- The tilting hinge between a support arm and the cradle of a 10.1 inch tablet. The tablet must stay where it is set and give way to a firm push.
- Datum: the tilt axis, with z toward the screen.
- Arm: 50 wide, 12 thick, rounded about the axis at its end, with a 6.1 mm bore. A 4 mm pin stands 4 mm out of one side, 12 mm from the axis toward the arm's root. It is pressed in last, through the hinge's cheek.
- Between arm and hinge, each side: a friction washer 12 mm across, 1.6 thick, friction 0.4. An M6 bolt and disc spring squeeze them with 600 N.
- Range: the screen's normal swings from 49° forward of the arm's line to 11° behind it. The pin ends the range.
- Cradle: flat back, 3.4 mm holes at ±19, ±10 for M3 screws from the front.
- Load: 0.85 kg, its centre 20 mm from the axis; a finger's 15 N at 80 mm.
- 150 a year.

The washers hold 2 × 600 N × 0.4 × 4.7 mm = 2.3 N·m. Weight and finger together ask for 0.17 + 1.2 = 1.4 N·m, so the screen stays put. For this the two cheeks must flex a little and press on the washers, which a U of 1.5 mm 304 sheet does. A milled block would be too stiff.

The cheeks stand 53.2 mm apart, the arm's 50 mm and two washers. They are rounded at 17 mm about the axis. An arc slot at 12 mm radius, 4.4 mm wide, takes the pin and stops the tilt at both ends of its 60°. It leaves 2.8 mm of metal outside it.

The back lies 12 mm from the axis, so its inner face clears the arm's rounded end by 4.5 mm. Four 4.2 mm holes take pressed-in nuts, since the cradle's screws come from the front. The nuts must be of the hardened grade for stainless sheet; ordinary ones do not bite into 304. The part is laser-cut, bent twice and passivated.

The part in CadQuery (millimetres):

```python
"""Clevis. The origin lies on the tilt axis; z points to the screen, y up along it."""

from math import cos, degrees, radians, sin
import cadquery as cq

MOUNT_T = 1.5
DOWEL_D = 4
FRICTION = (6.2, 12, 1.6)  # friction washer: bore, outside, thickness
ARM_W = 50
ARM_LEAN = 41
ARM_BORE = 6.1
TILT_RANGE = (0, 60)
TILT_PIN_R = 12
CLEVIS_H, CLEVIS_R, CLEVIS_GAP, CLEVIS_SLOT = 12, 17, ARM_W + 2 * FRICTION[2], 4.4
CLEVIS_SCREWS = [(x, y) for x in (-19, 19) for y in (-10, 10)]
CLINCH = {"M3": (4.2, 6.3, 1.5), "M4": (5.4, 7.9, 2), "M5": (6.4, 8.7, 2)}  # shank, body, height


def polar(r, angle):
    """Point at this radius and angle (degrees) about the tilt axis."""
    return r * cos(radians(angle)), r * sin(radians(angle))


half = CLEVIS_GAP / 2 + MOUNT_T
slack = degrees((CLEVIS_SLOT - DOWEL_D) / 2 / TILT_PIN_R)
first = ARM_LEAN + TILT_RANGE[0] - 180 + slack
last = first + TILT_RANGE[1] - TILT_RANGE[0] - 2 * slack
middle = (first + last) / 2
slot_in, slot_out = TILT_PIN_R - CLEVIS_SLOT / 2, TILT_PIN_R + CLEVIS_SLOT / 2

# Bent sheet with round ears
inside = (
    cq.Workplane("XY", origin=(0, 0, CLEVIS_H - MOUNT_T - 3 * CLEVIS_R))
    .box(CLEVIS_GAP, 3 * CLEVIS_R, 3 * CLEVIS_R, centered=(True, True, False))
    .edges(">Z and |Y")
    .fillet(MOUNT_T)
)
part = (
    cq.Workplane("YZ")
    .moveTo(-CLEVIS_R, CLEVIS_H)
    .lineTo(-CLEVIS_R, 0)
    .threePointArc((0, -CLEVIS_R), (CLEVIS_R, 0))
    .lineTo(CLEVIS_R, CLEVIS_H)
    .close()
    .extrude(half, both=True)
    .edges(">Z and |Y")
    .fillet(2 * MOUNT_T)
    .cut(inside)
)

# Pivot bores and tilt slots
pivot = cq.Workplane("YZ").circle(ARM_BORE / 2 + 0.1).extrude(half, both=True)
slot = (
    cq.Workplane("YZ")
    .moveTo(*polar(slot_out, first))
    .threePointArc(polar(slot_out, middle), polar(slot_out, last))
    .tangentArcPoint(polar(slot_in, last), relative=False)
    .threePointArc(polar(slot_in, middle), polar(slot_in, first))
    .tangentArcPoint(polar(slot_out, first), relative=False)
    .close()
    .extrude(half, both=True)
)
part = part.cut(pivot).cut(slot)

# Screw holes
result = (
    part.faces(">Z")
    .workplane(origin=(0, 0, CLEVIS_H))
    .pushPoints(CLEVIS_SCREWS)
    .hole(CLINCH["M3"][0], 2 * MOUNT_T)
)
```
